A sliding battery drawer hangs in a bay on its own slides. The part wanted closes the bay underneath and braces the walls round it; it doesn't carry the batteries.

Datum: centre of the bay, heights from the ground.
- Side walls 352 apart, cross walls 374 apart.
- Nothing may hang below 25. The drawer's underside is at 41.
- A lock keeper, 14.5 × 56 and 8 high, stands on this part against the right wall, midway between the cross walls and clear of the drawer.
- Behind it swings the lock's cam: 5 thick, front face 161 right of centre, pivot at 68, tip reaching down to 26.
- Two prop rests, 8 thick and 24 long, stand against the right wall, 140 each side of centre.
- Water that gets in must run out.

Yearly need: 200.

The room is a plain rectangle, so this is a flat 352 × 374 sheet, laser cut from 4 mm S235 and welded in round its edges. Four millimetres puts its top at 29. The 8 mm keeper on it then ends at 37, 4 below the drawer.

The cam's tip reaches 26, which is 3 below the sheet's top face. Rather than shorten the cam and lose hold on the keeper, I let it swing into a 15 × 56 slot. The slot begins 0.5 in front of the cam, flush with the keeper's rear face, and leaves a 14.5 mm strip along the wall for the keeper to stand on. The same slot drains the bay.

The part in CadQuery (millimetres):

```python
"""Battery floor.

The origin is at the centre of the bay, in the sheet's underside, 25 above the ground; x points left, y to the rear and z up.
"""

import cadquery as cq

WALL = 4
HALF = 180
INNER = HALF - WALL
BAY_W = 374
CAM_X = -161
CAM_T = 5
CAM_PLAY = 0.5
KEEPER_W = 56


def between(front, rear):
    """A floor's outline from side to side."""
    return cq.Workplane("XY").center(0, (front + rear) / 2).rect(2 * INNER, rear - front)


cam_slot = (
    cq.Workplane("XY", origin=(CAM_X - CAM_PLAY, 0, 0))
    .box(3 * CAM_T, KEEPER_W, WALL, centered=(False, True, False))
    .edges("|Z")
    .fillet(2)
)  # the tip of the lock's cam swings in here; it also drains the bay

floor = between(-BAY_W / 2, BAY_W / 2).extrude(WALL).cut(cam_slot)

result = floor
```
